A glass code disc has to turn with a servo motor's shaft, exactly centred. Heights are measured along the shaft from the encoder's seat.

The shaft ends in a 3.99 mm tail, toleranced h6, with a position tolerance of 0.02 mm to the front bearing's seat. It starts at a shoulder at 2.5 mm, 7 mm across on one motor and 5.8 mm on the other, ends at 10 mm, and has a waist 3.4 mm across and 2.6 mm long, centred at 5.8 mm. The disc is 26 mm across and 1 mm thick, with an 8 mm hole; its underside belongs at 9 mm. Its pattern must be centred on the shaft within 0.01 mm, although its hole is not that true. A lamp holder stands 7.1 mm from the axis up to 8 mm, and a circuit board closes the space at 11.7 mm.

During phasing the disc is turned to any angle, then locked from the side. Speed reaches 4,500 rpm both ways, with hard starts. Each pair of motors takes two, so 40,000 a year.

Runout decides this piece. I turn it from C360 brass, with the 4 mm bore and the disc's seat cut in one chucking, so the seat runs true to the bore.

The disc's hole cannot be trusted to 0.01 mm, so the spigot is 7.9 mm and leaves 0.05 mm all round. The disc is shifted under a microscope until its pattern runs true, and then the adhesive is cured. A press fit would pass the hole's error on.

The bore has play on the tail, and the set screw pushes the hub over by half of it: 0.005 mm, or 0.009 mm on a tail at its low limit of 3.982 mm. A disc centred on the bore alone to 0.01 mm could thus run 0.019 mm off the tail's axis. So the disc is centred with the hub locked by a set screw on a 3.99 mm arbor, waisted like the tail, which takes that shift into account. There the pattern must be centred within 0.003 mm; the smallest tail adds 0.004 mm.

The tail itself may stand 0.01 mm off the shaft's axis, half its position tolerance. The disc can then be 0.017 mm out, so with the shaft as drawn the need of 0.01 mm is missed. The hub cannot make up for it, because phasing turns it to any angle on the tail. The shaft must change: its tail is to be ground in one setting with the bearing seats, to a position tolerance of 0.005 mm. That leaves 0.003 + 0.004 + 0.0025 = 0.0095 mm, within 0.01 mm.

The hub is 10 mm across and stands on the shaft's shoulder, which sets the disc's height without adjustment. It ends at 10.5 mm, 1.2 mm short of the board. An M2 set screw at 5.8 mm has 3 mm of wall to hold in. It bites in the shaft's waist at any angle, and the burr it raises there does not jam the bore when the hub comes off.

The part in build123d (millimetres):

```python
"""Encoder hub. Stops on the shaft's last shoulder. The play on its spigot lets the disc be centred optically, to 0.003 with the hub locked on an arbor like the shaft's tail, before the bond is cured."""

from build123d import *

TAIL = 4
HUB, HUB_AT, HUB_END, SET_SCREW_AT = 10, 2.5, 10.5, 5.8
DISC_HOLE = 8
DISC_AT = 9
UP = (Align.CENTER, Align.CENTER, Align.MIN)


def profile(*points, plane=Plane.XZ):
    """A closed outline; on the usual plane its points are (radius, z), to be revolved. A third figure rounds that corner."""
    with BuildSketch(plane) as sketch:
        with BuildLine():
            Polyline(*[p[:2] for p in points], close=True)
        make_face()
        for x, y, radius in (p for p in points if len(p) == 3):
            fillet(sketch.vertices().sort_by_distance((x, y))[0], radius)
    return sketch.sketch


def turned(*points):
    with BuildPart() as body:
        revolve(profile(*points), Axis.Z)
    return body.part


bore, spigot, c = TAIL / 2, DISC_HOLE / 2 - 0.05, 0.3
with BuildPart() as hub:
    add(turned((bore + c, HUB_AT), (HUB / 2 - c, HUB_AT), (HUB / 2, HUB_AT + c), (HUB / 2, DISC_AT), (spigot, DISC_AT), (spigot, HUB_END - c),
               (spigot - c, HUB_END), (bore, HUB_END), (bore, HUB_AT + c)))
    with Locations(Pos(0, 0, SET_SCREW_AT) * Rot(-90, 0, 0)):
        Cylinder(2 / 2, HUB, align=UP, mode=Mode.SUBTRACT)

result = hub.part
```
